An air cylinder stands on a thin tubular neck outside a vacuum valve. We need the base that spreads the neck's load to the bolts of the valve's lid.

The lid is 51 x 114 mm with 4 mm corners; its centre is the datum, with the second coordinate along the length. Twelve M6 bolts pass through base and lid at (±19.5, ±10), (±19.5, ±36) and (±8.5, ±51.5). The neck's axis is at (0, 23). Its end is a spigot of 34 mm outside diameter, whose length can suit the base; it stops 1.5 mm short of the lid. The two are joined for good.

The piston's reaction pulls the neck away from the lid with up to 1,660 N. The lid gets to 180 °C, in air. 400 a year.

The bolts are already there for the lid, so the base is simply a flat plate under their heads. It is laser cut from 3 mm 304 in the lid's own outline, and needs no machining.

The neck's hole is 34.2 mm, which leaves 0.1 mm round the spigot for welding. Because the spigot stops 1.5 mm short of the lid, the weld lies in that step underneath and the plate still sits flat. The bolt holes are 6.6 mm.

Four bolts stand close round the neck, 23.4 mm from its axis and 6.3 mm from the hole's edge, and take most of the pull. With 415 N each on a strip 20 mm wide, the plate bends with 415 x 6.3 / 30 = 87 MPa, against a proof stress of 205 cold and about 130 at the lid's 180 °C. Stainless also conducts heat poorly, which helps to keep the cylinder cool.

CAD program (OpenSCAD, mm):

```openscad
// Neck plate.

$fn = 96;

WELD_GAP = 0.1;
PLATE_W = 51;
PLATE_H = 114;
PLATE_R = 4;
NECK_PLATE_T = 3;
BOLT_HOLE = 6.6;
BOLT_ROW = 19.5;
BOLT_STEPS = [10, 36];
END_BOLT = [8.5, 51.5];
BOLTS = [
    for (a = [-1, 1], b = [-1, 1], z = BOLT_STEPS) [a * BOLT_ROW, b * z],
    for (b = [1, -1], a = [-1, 1]) [a * END_BOLT[0], b * END_BOLT[1]]
];
OFFSET = 23;
NECK_SPIGOT = 34;

module rounded_rectangle(w, h, r) {
    offset(r = r)
        square([w - 2 * r, h - 2 * r], center = true);
}

module plate() {
    linear_extrude(height = NECK_PLATE_T)
        difference() {
            rounded_rectangle(PLATE_W, PLATE_H, PLATE_R);
            translate([0, OFFSET])
                circle(r = NECK_SPIGOT / 2 + WELD_GAP);
            for (p = BOLTS)
                translate(p)
                    circle(d = BOLT_HOLE);
        }
}

plate();
```
